If a hired work boat fills with water it must stay afloat, and this piece provides the forward share of the buoyancy. x runs aft from the bow tip, z up from the deck's top.
- Displace at least 2.9 litres for the boat's life, wet or dry.
- The hull's floor inside is at z −105.4 at x 238 and z −128.5 at x 392, curved on R1,600 between and flat across. The sides stand at least 290 mm apart.
- It goes in once the hull is welded, but before the equipment, through a deck opening 250 mm wide further aft, then forward over a frame whose screw seats stand up to z −111.
- On that way it passes under a cable tube with its underside at z −13; at x 238 the fitted tube comes down to z −27.
- An equipment tray begins at x 395.
- 200 boats a year.

Sealed air tanks leak once they are dented, so the buoyancy is solid closed-cell foam. It is sawn from plank, which needs no mould.

The way in sets the section. The block is 244 mm wide, 3 mm clear on each side of the 250 mm opening. Its top is at z −32: to carry the rear lower edge over the frame it must rise 18 mm, and its top then passes the tube with 1 mm to spare. It runs from x 238 to 392, 3 mm short of the tray. Between those limits it displaces 3.2 litres.

The underside is one straight mitre rather than a curve, so a saw can cut it. Its front and rear edges press 0.4 mm into the floor's line, and the curve leaves a gap of about 1.5 mm in the middle, which polyurethane adhesive fills while it holds the block down.

The model, in FreeCAD:

```python
"""Bow float. Its two lower edges bed on the curved bottom; polyurethane adhesive fills the gap between them."""

import FreeCAD as App
import Part
from FreeCAD import Vector
from math import cos, radians, sin, sqrt

SHELL = 1.5  # sides, bottom, stern plate and tray
DEPTH = 138
LAND = 4  # flat between two rolled curves
STEM_DROP = 7
KEEL_ANGLE, KEEL_CURVES = 60, [(60, 26), (850, 11), (1600, 0)]  # profile of the bottom, flat across
STEP_X = 856
BOW_FLOAT_X, BOW_FLOAT_WIDTH, BOW_FLOAT_TOP, FOAM_GIVE = (238, 392), 244, -32, 0.4  # it slides in under the lamp's conduit


def fair_line(start, heading, curves, reach, end_x, inset=0):
    """A straight lead, rolled curves with short flats between them, and a straight run to end_x, which lies `reach` off the axis. Each span is a line's two points or an arc's three."""
    rise, before = 0, heading
    for radius, after in curves:
        rise += radius * (cos(radians(after)) - cos(radians(before))) + LAND * sin(radians(after))
        before = after
    flat, spans = (reach - start[1] - rise) / sin(radians(heading)), []
    x, y = start[0] + inset * sin(radians(heading)), start[1] - inset * cos(radians(heading))
    for radius, after in curves:
        a, r = radians(heading), radius - inset
        root = (x + flat * cos(a), y + flat * sin(a))
        arc = [(root[0] + r * (sin(a) - sin(t)), root[1] + r * (cos(t) - cos(a))) for t in (a, (a + radians(after)) / 2, radians(after))]
        spans += [[(x, y), root], arc]
        (x, y), heading, flat = arc[-1], after, LAND
    return [*spans, [(x, y), (end_x, y)]]


def keel_line(end_x):
    return fair_line((0, STEM_DROP), KEEL_ANGLE, KEEL_CURVES, DEPTH, end_x)


def offset_at(spans, radius, x):
    """How far a fair line lies off the axis at x, on its last curve or behind it."""
    start, full = spans[-1][0]
    return full - radius + sqrt(radius ** 2 - max(start - x, 0) ** 2)


BOW_FLOAT_SOLE = [(x, SHELL - FOAM_GIVE - offset_at(keel_line(STEP_X), KEEL_CURVES[-1][0] - SHELL, x)) for x in BOW_FLOAT_X]

outline = [*BOW_FLOAT_SOLE, *[(x, BOW_FLOAT_TOP) for x in BOW_FLOAT_X[::-1]]]
points = [Vector(x, -BOW_FLOAT_WIDTH / 2, z) for x, z in outline]
block = Part.Face(Part.makePolygon(points + points[:1])).extrude(Vector(0, BOW_FLOAT_WIDTH, 0))

result = block
Part.show(result)
```
